A diving drone's data tether enters its sealed case through the lid. The entry has to keep water out at 3 m and hold the cable if the drone, about 3 kg, is hauled in by it.
- Tether: round, 3.5 mm, six cores. It arrives from above and goes on into the case.
- Lid: 3.5 mm thick with a 16.2 mm hole. A recess 19.4 mm wide in its outer face holds a 16 x 1.5 mm O-ring, which needs a flat face above it.
- An M16 x 1.5 nut, 3 mm thick, is available inside.
- Pull: 30 N in any direction.
- Water must not creep in along the cable's jacket.
- Fresh water; ten pieces a year.

A squeezed gland relies on a soft jacket staying round. I pot the tether in epoxy instead, which seals and anchors it together, and turn the post from ABS.

The top is an open cup, 8 mm wide and 18 mm deep, so the resin is simply poured in with the post upright. Under it, a 3.6 mm neck fits the 3.5 mm tether closely and keeps the resin from running through. Below that, a 9.2 mm bore with a chamfered mouth leads into the case. The resin grips π x 3.5 x 18 = 198 mm² of jacket, so 30 N gives 0.15 MPa.

The 25 mm foot covers the O-ring's recess, and a 7.5 mm threaded spigot passes the lid and nut. The post is 79 mm tall. A sideways pull at its top bends the 13.6 mm thread relief with 30 x 79 / 195 mm³ = 12 MPa, which ABS takes.

The part in build123d (millimetres):

```python
"""Tether post. The resin is poured into an open cup; the tether fills the neck under it."""

import math
from build123d import *

DRILL_POINT = 118
PORT_D = 16
PORT_L = 7.5
PORT_RELIEF_D = 13.6
PORT_RELIEF = 2.5
POST_BORE = 9.2
POST_MOUTH = 1
TETHER_POST = (25, 20, 17, 79)
POST_FOOT_H, POST_FLARE, POST_EDGE = 2, 10, 4
TETHER_HOLE = 3.6
TETHER_NECK = 6
TETHER_CUP_D = 8
POTTING_L = 18
UP = (Align.CENTER, Align.CENTER, Align.MIN)
CUT = Mode.SUBTRACT


def half_section(corners):
    """The section (radius, z) of a round piece."""
    with BuildSketch(Plane.XZ, mode=Mode.PRIVATE) as section:
        Polygon(*corners, align=None)
    return section.sketch


def blind_hole(d, depth, core, pilot):
    """A hole from z = 0 downward: d to its depth, then the drill's core and point."""
    point = core / 2 / math.tan(math.radians(DRILL_POINT / 2))
    step = [(d / 2, -depth), (core / 2, -depth)] if d > core else []
    with BuildPart(mode=Mode.PRIVATE) as hole:
        revolve(half_section([(0, 0), (d / 2, 0), *step, (core / 2, -pilot), (0, -pilot - point)]), Axis.Z)
    return hole.part


def make_post(sizes, bore_end, lean=0):
    """A hollow post that stands on z = 0, with a threaded spigot through the lid. Its bore may lean toward -x."""
    foot, waist, top, height = sizes
    with BuildPart() as post:
        with BuildSketch(Plane.XZ) as section:
            Polygon((0, -PORT_L), (PORT_D / 2 - 1, -PORT_L), (PORT_D / 2, 1 - PORT_L), (PORT_D / 2, -PORT_RELIEF), (PORT_RELIEF_D / 2, -PORT_RELIEF), (PORT_RELIEF_D / 2, 0),
                    (foot / 2, 0), (foot / 2, POST_FOOT_H), (waist / 2, POST_FLARE), (top / 2, height), (0, height), align=None)
            fillet(section.vertices().group_by(Axis.Y)[-1].sort_by(Axis.X)[-1], POST_EDGE)
        revolve(axis=Axis.Z)
        bore = blind_hole(POST_BORE, bore_end + PORT_L, POST_BORE, bore_end + PORT_L)
        with Locations(Pos(0, 0, -PORT_L) * Rot(0, 180 - lean, 0)):
            add(bore, mode=CUT)
        with Locations((0, 0, -PORT_L)):
            Cone(POST_BORE / 2 + POST_MOUTH, POST_BORE / 2 - POST_MOUTH, 2 * POST_MOUTH, align=UP, mode=CUT)
    return post.part


with BuildPart() as post:
    add(make_post(TETHER_POST, TETHER_POST[3] - POTTING_L - TETHER_NECK))
    with Locations((0, 0, TETHER_POST[3])):
        CounterBoreHole(TETHER_HOLE / 2, TETHER_CUP_D / 2, POTTING_L, POTTING_L + TETHER_NECK)

result = post.part
```
